In a small servo motor the front ball bearing fixes the shaft lengthwise. Something has to keep its outer ring in the flange.

Positions are from the shaft axis and the bearing's rear face:
- The bearing is 32 mm outside. Its outer ring shows a flat face from 27.4 to 32 mm diameter, which stands 0.15 mm proud of the surrounding 38 mm boss.
- The flange offers four M2.5 threads at radius 18.6, at 0, 90, 180 and 270 degrees.
- The part is fitted last, over a magnetised rotor 28.2 mm in diameter.
- Backward thrust on the bearing: 98 N.
- The case around it has a 53 mm bore. Live coils begin 3.1 mm behind the bearing, and screw heads must also fit there.
- Dry inside, up to 100 °C. 100,000 a year.

It must slip over live magnets, so ordinary steel would snap onto them. Austenitic 304 hardly feels them and is still stiff when thin. A flat ring with four holes is one hit of a compound die.

The bore is 29 mm. That passes the rotor with 0.4 mm all round and still laps 1.5 mm over the outer ring, without touching anything that turns. Because the bearing stands 0.15 mm proud, the screws pull the plate onto the bearing before it can rest on the boss.

The outside is 44 mm, which leaves about 2 mm of metal beyond the 2.9 mm screw holes. At 1.2 mm thick it leaves 1.9 mm in front of the coils for screw heads. The thrust comes to only 25 N a screw.

CAD program (CadQuery, mm):

```python
"""Bearing retainer. Of austenitic steel, so that it passes over the magnets."""

import cadquery as cq

M25_CLEAR = 2.9
RETAINER = (44, 29, 1.2)  # clamps the front outer ring: outside, inside, thickness
RETAINER_SCREW_R = 18.6

outside, inside, thickness = RETAINER

retainer = (
    cq.Workplane("XY")
    .circle(outside / 2)
    .circle(inside / 2)
    .extrude(thickness)
    .cut(
        cq.Workplane("XY")
        .polarArray(RETAINER_SCREW_R, 0, 360, 4)
        .circle(M25_CLEAR / 2)
        .extrude(thickness)
    )
)

result = retainer
```
